One of two halves that enclose a mirror tilter, this cover keeps fingers off 120 V wiring, must be earthed to the body through its screws and must not reflect stray laser light; 400 a year. Taking the base and the vertical centre line as datum, it meets the other half at y = 0 and sits on a body 31.4 mm wide, whose front face is at y = -13.5 with M1.6 threads at x ±14.1, heights 7 and 35.2, for countersunk screws with small 2.5 mm heads, above a 34 x 30 mm flange that ends at 4.4 and meets the body's -x side in a 1.3 mm fillet. A bare mounting strip on the -x side reaches 8.65 mm from the centre and up to 39.9, screw heads inside reach 54.6, a 12 mm platform comes out through the top, and a mirror above it dips to 56.9.

The cover carries no load, so it can be thin. It is pocket-milled from aluminium 6061-T6 and anodised black against stray light. Anodising insulates, so the countersinks are cut after it: the screws must seat on bare metal to earth the cover. As a half it needs a pocket only 13.5 mm deep, which a short cutter reaches; its inner top corners have a radius of 2.5 mm.

The front is 1.5 mm thick, to take the small countersunk M1.6 heads (a standard 3 mm head would stand up to 0.5 mm proud), and lies flat on the body's front face. The sides and the top are 1.2 mm. The outside is 34 mm wide, flush with the flange, and ends at 56 mm, which leaves 0.9 mm under the mirror at its lowest and 0.2 mm over the inner screw heads.

Half of a 13 mm opening goes round the platform with 0.5 mm of air. A notch leaves the mounting strip bare, with 0.1 mm all round. The seam to the other half is also 0.1 mm. The pocket's mouth flares at the bottom to clear the body's fillet. The flare's two edges do so by only 0.035 mm as drawn, so they must be broken by 0.1 mm, which gives 0.06 mm.

The part in CadQuery (millimetres):

```python
"""Front cover."""

import cadquery as cq

WIDTH, DEPTH, HEIGHT = 34, 30, 56
COVER_BOTTOM, COVER_CHAMFER = 4.5, 0.5
SEAM = 0.1  # gap between the covers, and between them and the body
NOTCH_W, NOTCH_TOP = 17.5, 40  # the covers leave the mounting strip bare
COVER_SCREW_X, ROW_Z = 14.1, (7, 35.2)  # the cover screws: distance from the middle, and heights of their rows
COVER_WALL, COVER_FACE, COVER_CORNER, COVER_LEAD_IN = 1.2, 1.5, 2.5, 0.8
OPENING_D = 13
METRIC = {1.6: (0.35, 1.25, 1.8, 1.8), 2: (0.4, 1.6, 2.2, 2.2), 2.5: (0.45, 2.05, 2.7, 2.9), 4: (0.7, 3.3, 4.3, 4.4)}
FLAT_HEAD_SINK = 2.6
BODY_Y = DEPTH / 2 - COVER_FACE

COVER_SCREWS = [(s * COVER_SCREW_X, z) for z in ROW_Z for s in (-1, 1)]


def cover_room():
    """The pocket of a cover: open below, where its mouth flares."""
    x, top = WIDTH / 2 - COVER_WALL, HEIGHT - COVER_WALL
    half = [(x + COVER_LEAD_IN + COVER_BOTTOM, 0), (x, COVER_BOTTOM + COVER_LEAD_IN), (x, top)]
    return (
        cq.Workplane("XZ")
        .polyline(half + [(-u, v) for u, v in reversed(half)])
        .close()
        .extrude(BODY_Y)
        .edges("|Y and >Z")
        .fillet(COVER_CORNER)
    )


shell = (
    cq.Workplane("XZ", origin=(0, -SEAM / 2, COVER_BOTTOM))
    .rect(WIDTH, HEIGHT - COVER_BOTTOM, centered=(True, False))
    .extrude((DEPTH - SEAM) / 2)
    .edges("|Y and >Z")
    .chamfer(COVER_CHAMFER)
)
shell = shell.faces("<Y").edges("not <Z").chamfer(COVER_CHAMFER)
shell = shell.faces(">Y").edges("not <Z").chamfer(SEAM)
shell = shell.cut(cover_room())

# Notch for the mounting strip, and the opening round the platform
notch = cq.Workplane("XY", origin=(-WIDTH / 2, 0, 0)).box(
    4 * COVER_WALL, NOTCH_W, NOTCH_TOP, centered=(True, True, False)
)
opening = cq.Workplane("XY", origin=(0, 0, HEIGHT)).circle(OPENING_D / 2).extrude(-2 * COVER_WALL)
shell = shell.cut(notch).cut(opening)

shell = (
    shell.faces("<Y")
    .workplane(origin=(0, 0, 0))
    .pushPoints(COVER_SCREWS)
    .cskHole(METRIC[1.6][2], FLAT_HEAD_SINK, 90, depth=2 * COVER_FACE)
)

result = shell
```
